- Holds a clear light dome in the belly of a toy quadcopter and frames it in bright trim.
- Datum: the lower end face of a round collar on the hull, and its axis. Up is into the hull.
- Collar: 49.4 mm bore at its end, 51.6 mm outside. Four gate stubs, less than 0.5 mm high, stand on its end at 25 mm radius, on the diagonals.
- Dome: 46.2 mm across. Its 0.85 mm flange, 48.8 mm across, has its underside 2.1 mm above the datum and is notched 6.4 mm wide at the left and right. Its face ends 5.3 mm below the datum.
- Hull ledges at left and right: 5.4 mm wide, inner face at 24.55 mm radius, top 7.95 mm above the datum. Gaps 6.2 mm wide lead up to them, with 3 mm free inward.
- It goes on from below, without tools, after the lights are in.
- Loads: a few grams, and knocks in rough landings. 100,000 a year.

Ring, dome seat and fastening can be one ABS moulding, chromed. A 49 mm spigot centres it in the collar and carries the dome's flange on its upper end, where the dome is cemented. Below the collar the ring matches its 51.6 mm and bevels in toward the dome.

Two clips, 5 mm wide and 1 mm thick, rise through the gaps. The spigot is cut away beside them, so they bend over their full 8.2 mm up to the barb. To pass a ledge the barb moves in 0.4 mm: strain 1.5 x 1 x 0.4 / 8.2² = 0.9 %, which ABS bears. Whether the chrome stays whole there is to be tested. Sharp roots would about double the strain there, to 1.8 %: too near ABS's yield for a chromed clip. So the roots have a 0.2 mm radius, which brings the strain down to about 1.3 %. It ends 0.05 mm short of the collar's bore; a ring pushed hard to one side rides up on it by 0.04 mm, which the barbs' play allows.

The barbs catch with 0.25 mm to spare over the ledges, so that every ring clicks in; the price is that much play.

Four pockets, 0.5 mm deep, take the collar's gate stubs, which would otherwise hold the ring off its seat. Two slides in the mould free the barbs.

The part in build123d (millimetres):

```python
"""Dome ring. Up is +z; z = 0 lies 18.7 mm above the datum, the collar's end face, which is at COLLAR_END."""

import math
from functools import cache
from build123d import *

ARM_ANGLES = (45, 135, 225, 315)
DRAFT = 1
COLLAR_OUT, COLLAR_IN, COLLAR_END = 25.8, 24.6, -18.7
COLLAR_GATE_R, GATE_POCKET_DEEP, GATE_POCKET_ANGLE = 25, 0.5, 6  # the dome ring has a pocket for each of the collar's four gates
DOME_R = 23.1
DOME_EDGE = -21
DOME_FLANGE = -16.6
CLIP_WIDE, CLIP_IN, CLIP_OUT, CLIP_CATCH, CLIP_BARB = 5, 23.45, 24.45, -10.5, 0.5  # two clips hold the dome ring
CLIP_ROOT = 0.2  # radius where a clip meets the ring, so that it doesn't crack there; drawn in three flats


def slab(x0, x1, y0, y1, z0, z1, draft=DRAFT):
    """A block of that plan at z0 that narrows toward z1 by the draft; a negative draft widens it."""
    lean = 2 * abs(z1 - z0) * math.tan(math.radians(draft))
    with BuildPart() as part:
        for z, less in ((z0, 0), (z1, lean)):
            with BuildSketch(Plane(((x0 + x1) / 2, (y0 + y1) / 2, z))):
                Rectangle(abs(x1 - x0) - less, abs(y1 - y0) - less)
        loft(ruled=True)
    return part.part


def clip_lane(grow):
    """The slice across the belly in which the dome ring's clips stand."""
    return slab(-45, 45, -CLIP_WIDE / 2 - grow, CLIP_WIDE / 2 + grow, COLLAR_END, CLIP_CATCH + 3, -DRAFT if grow else DRAFT)


def gate_pockets():
    """Room in the dome ring's seat for the stubs of the collar's gates; each floor follows the ring's bevel."""
    inner, outer, floor = COLLAR_GATE_R - 0.65, COLLAR_GATE_R + 0.4, COLLAR_END - GATE_POCKET_DEEP
    with BuildPart() as pocket:
        with BuildSketch(Plane.XZ):
            Polygon((inner, floor), (outer - 0.25, floor), (outer, floor + 0.25), (outer + 0.05, DOME_FLANGE), (inner - 0.05, DOME_FLANGE), align=None)
        revolve(axis=Axis.Z, revolution_arc=GATE_POCKET_ANGLE)
    return [pocket.part.rotate(Axis.Z, angle - GATE_POCKET_ANGLE / 2) for angle in ARM_ANGLES]


@cache
def make_dome_ring():
    bore, spigot = DOME_R + 0.05, COLLAR_IN - 0.1
    root = [(CLIP_ROOT * (1 - math.cos(math.radians(angle))), CLIP_ROOT * (1 - math.sin(math.radians(angle)))) for angle in (0, 30, 60, 90)]  # from the clip's face out to the ring
    with BuildPart() as clips:
        with BuildSketch(Plane.XZ):
            Polygon(*[(CLIP_IN - x, COLLAR_END + z) for x, z in root], *[(CLIP_OUT + x, COLLAR_END + z) for x, z in root[::-1]], (CLIP_OUT, CLIP_CATCH), (CLIP_OUT + CLIP_BARB, CLIP_CATCH), (CLIP_OUT + CLIP_BARB, CLIP_CATCH + 0.55),
                    (CLIP_OUT - 0.15, CLIP_CATCH + 1.9), (CLIP_IN + 0.15, CLIP_CATCH + 1.9), align=None)
        revolve(axis=Axis.Z)
        add(clip_lane(0), mode=Mode.INTERSECT)
    with BuildPart() as ring:
        with BuildSketch(Plane.XZ):
            Polygon((bore, DOME_FLANGE), (bore + 0.05, DOME_EDGE), (bore + 0.8, DOME_EDGE), (COLLAR_OUT, COLLAR_END - 0.5), (COLLAR_OUT, COLLAR_END),
                    (spigot + 0.04, COLLAR_END), (spigot, DOME_FLANGE), align=None)
        revolve(axis=Axis.Z)
        add([clip_lane(1.2), *gate_pockets()], mode=Mode.SUBTRACT)
        add(clips.part)
    return ring.part


result = make_dome_ring()
```
